A fibre drum of welding wire, 510 mm across and 258 kg when full, rides on a moving carriage. It stands on a shelf beside a 6 mm steel wall, with its axis 335 mm from the wall. A ratchet strap goes round it and pulls it toward the wall with about 2 kN. We need something for the drum to be pulled against, at two heights: 60 mm above the shelf, and 590 mm above it, level with the strap. The strap's two ends run straight to the wall, 255 mm either side of the drum's axis. The carriage travels square to the wall and brakes at 1.25 m/s². Drums are changed by sliding them in from the side away from the wall, and their card must not be crushed. 80 pieces a year.

Braking pushes the drum with about 320 N (258 kg × 1.25 m/s²), far less than the strap's 2 kN. So the strap keeps the drum seated, and the saddle has to centre it.

It is a flat 6 mm S235 plate, laser-cut and welded edge-on to the wall, so the load runs in its plane. The seat is an arc of the drum's own 510 mm diameter and covers about 108° of it. Even if one saddle takes the whole strap force, the card sees about 0.8 N/mm² (2,000 N over 412 × 6 mm).

The arms end 150 mm short of the drum's axis, so the seat opens outward and a new drum slides in without lifting. The width of 440 mm leaves 35 mm to the strap on each side and ends each arm in a 14 mm flat instead of a sharp point. Behind the drum, 80 mm of plate remains to the wall.

CAD program (build123d, mm):

```python
"""Drum saddle. The origin is on the drum's axis, at the plate's underside; the wall stands at x = 335."""

import math
from build123d import *

CABINET_X0 = -545
SKIN_T = 6
DRUM_AT = (-880, -30)
DRUM_D = 510
SADDLE_W = 440
SADDLE_DEEP = 185


def spin(angle):
    return Rot(0, 0, angle)


def row(pitch, count):
    return [(k - (count - 1) / 2) * pitch for k in range(count)]


CUT = Mode.SUBTRACT


def outline(corners):
    """A face from corners (x, y) or (x, y, radius)."""
    spots, edges, ends = [Vector(*c[:2]) for c in corners], [], []
    for k, corner in enumerate(corners):
        p = spots[k]
        a, b = (spots[k - 1] - p).normalized(), (spots[(k + 1) % len(spots)] - p).normalized()
        r, half = corner[2] if len(corner) > 2 else 0, math.radians(a.get_angle(b)) / 2
        ends.append((p + a * r / math.tan(half), p + b * r / math.tan(half)))
        if r:
            edges.append(Edge.make_three_point_arc(ends[-1][0], p + (a + b).normalized() * (r / math.sin(half) - r), ends[-1][1]))
    edges += [Edge.make_line(ends[k - 1][1], ends[k][0]) for k in range(len(ends)) if (ends[k - 1][1] - ends[k][0]).length > 1e-6]
    return Face(Wire.combine(edges)[0])


def oblong(x0, x1, y0, y1, r=0):
    return [(x0, y0, r), (x1, y0, r), (x1, y1, r), (x0, y1, r)]


def slab(corners, start, end, on=Plane.XY, mode=Mode.ADD, draft=0):
    """An outline, extruded along the plane's normal from one level to another."""
    face = outline(corners)
    if face.normal_at().Z * (end - start) < 0:
        face = -face
    return extrude(on.offset(start) * face, abs(end - start), taper=draft, mode=mode)


def block(x0, x1, y0, y1, z0, z1, r=0, mode=Mode.ADD):
    return slab(oblong(x0, x1, y0, y1, r), z0, z1, mode=mode)


def disc(d, start, end, on=Plane.XY, at=(0, 0), mode=Mode.ADD):
    return discs(d, start, end, [at], on, mode)


def discs(d, start, end, spots, on=Plane.XY, mode=Mode.ADD):
    return add([Solid.make_cylinder(d / 2, abs(end - start), Plane(on.location * Pos(*spot, min(start, end)))) for spot in spots], mode=mode)


wall = CABINET_X0 - DRUM_AT[0]
with BuildPart() as saddle:
    block(wall - SADDLE_DEEP, wall, *row(SADDLE_W, 2), 0, SKIN_T)
    disc(DRUM_D, 0, SKIN_T, Plane(spin(180)), mode=CUT)

result = saddle.part
```
